The free end of a blood set's tubing needs a standard female slip luer. It normally receives our own adapter, sometimes a syringe.

Take the mouth's face as datum, depth inward.
- Male cones: ISO 80369-7, 6% taper. Our adapter's tip is 3.925 to 4.0 mm across, and a shoulder stands 7.7 mm behind the tip. The shoulder must never land before the cones are tight, which takes about 0.3 mm of push after first touch.
- Tubing: soft PVC, 2.2 mm outside, 1.4 mm bore, entering from the far end and fixed for good. It is pulled with 15 N.

Gloved fingers push the joint together and pull it apart. It carries blood at up to 0.8 bar of vacuum, between 5 and 40 °C, and is sterilised once with ethylene oxide. We use 20 million a year.

A taper seals only if it keeps its size, and the far end must bond to PVC. ABS is stiff enough for the first and takes solvent for the second.

The mouth is 4.29 across, held to 4.245 to 4.32, with 6% taper over 10 mm. First touch then falls between (4.245 - 4.0) / 0.06 = 4.1 mm and (4.32 - 3.925) / 0.06 = 6.6 mm. With 0.3 more to wedge tight, that is 6.9 mm at most, short of the shoulder at 7.7.

The tubing's socket is 2.25 across and 8 deep, with 0.05 for solvent. A pull of 15 N over π x 2.2 x 7.5 = 52 mm² is 0.3 MPa. A 1.4 passage leads on without a step.

The part is 19 long. A 6.7 rim stiffens the mouth, and six ribs on the neck give the fingers a hold. The ribs run along the mould's pull, and one core forms the taper, so it has no parting line.

CAD program (build123d, mm):

```python
"""Female luer. z runs along its axis, from the front face of the tube holder that the adapter screws into.
The mouth's face lies at z = -15.17 (MOUTH_Z), and depth from it runs toward -z."""

from build123d import *

SOLVENT_GAP = 0.05
TUBE_D = 2.2
TUBE_BORE = 1.4
BOSS_L = 4.5
LUER_TAPER, MALE_TIP_D, MALE_L, FEMALE_MOUTH_D, FEMALE_L, LUER_TIGHT = 0.06, 3.96, 7.7, 4.29, 10, 0.02
WEDGED = (FEMALE_MOUTH_D + LUER_TIGHT - MALE_TIP_D) / LUER_TAPER
COLLAR_L = 1.5
STEM_L = 7.3
RIB_W = 0.6
COLLAR_Z = -BOSS_L - COLLAR_L
STEM_Z = COLLAR_Z - STEM_L
MALE_TIP = STEM_Z - MALE_L
LUER_L, LUER_RIM_D, LUER_RIM_L = 19, 6.7, 2
LUER_BODY_D, LUER_WAIST_D, LUER_BODY_L = 6.1, 5.2, 11.2
LUER_NECK_D, LUER_RIBS, LUER_RIB_D, LUER_RIB_L = 4, 6, 5, 6
SOCKET_L = 8  # for the tubing
MOUTH_Z = MALE_TIP + WEDGED
LUER_END = MOUTH_Z - LUER_L
SOCKET_FLOOR = LUER_END + SOCKET_L


def turned(*profile, axis=Axis.Z):
    """A solid of revolution. A corner is (radius, place along the axis), and a third number rounds it."""
    corners = [(r, s) if axis == Axis.Z else (s, r) for r, s, *_ in profile]
    with BuildPart() as body:
        with BuildSketch(Plane.XZ) as half:
            Polygon(*corners, align=None)
            for corner, (_, _, *radius) in zip(corners, profile):
                if radius:
                    fillet(half.vertices().sort_by_distance(corner)[0], *radius)
        revolve(axis=axis)
    return body.part


def finger_ribs(count, d, foot, length):
    """Ribs that stand on a shoulder and run toward -z."""
    with BuildPart() as star:
        with BuildSketch(Plane.XY.offset(foot)), PolarLocations(0, count // 2, angular_range=180):
            Rectangle(RIB_W, d)
        extrude(amount=-length, taper=0.6)
    return star.part


def luer_cone():
    """The female luer taper, and the passage to the tubing."""
    return turned((0, SOCKET_FLOOR), (TUBE_BORE / 2, SOCKET_FLOOR), (TUBE_BORE / 2 + 0.1, MOUTH_Z - FEMALE_L),
                  ((FEMALE_MOUTH_D - LUER_TAPER * FEMALE_L) / 2, MOUTH_Z - FEMALE_L, 0.4), (FEMALE_MOUTH_D / 2, MOUTH_Z), (0, MOUTH_Z))


rim, waist, socket = MOUTH_Z - LUER_RIM_L, MOUTH_Z - LUER_BODY_L, (TUBE_D + SOLVENT_GAP) / 2
with BuildPart() as luer:
    add(turned((0, LUER_END), (LUER_NECK_D / 2, LUER_END, 0.4), (LUER_NECK_D / 2 + 0.1, waist, 0.25), (LUER_WAIST_D / 2, waist),
               (LUER_BODY_D / 2, rim - 0.3, 0.5), (LUER_RIM_D / 2, rim), (LUER_RIM_D / 2, MOUTH_Z), (0, MOUTH_Z)))
    add(finger_ribs(LUER_RIBS, LUER_RIB_D, waist, LUER_RIB_L))
    add(turned((0, LUER_END), (socket + 0.2, LUER_END), (socket, LUER_END + 0.5), (socket, SOCKET_FLOOR), (0, SOCKET_FLOOR)), mode=Mode.SUBTRACT)
    add(luer_cone(), mode=Mode.SUBTRACT)

result = luer.part
```
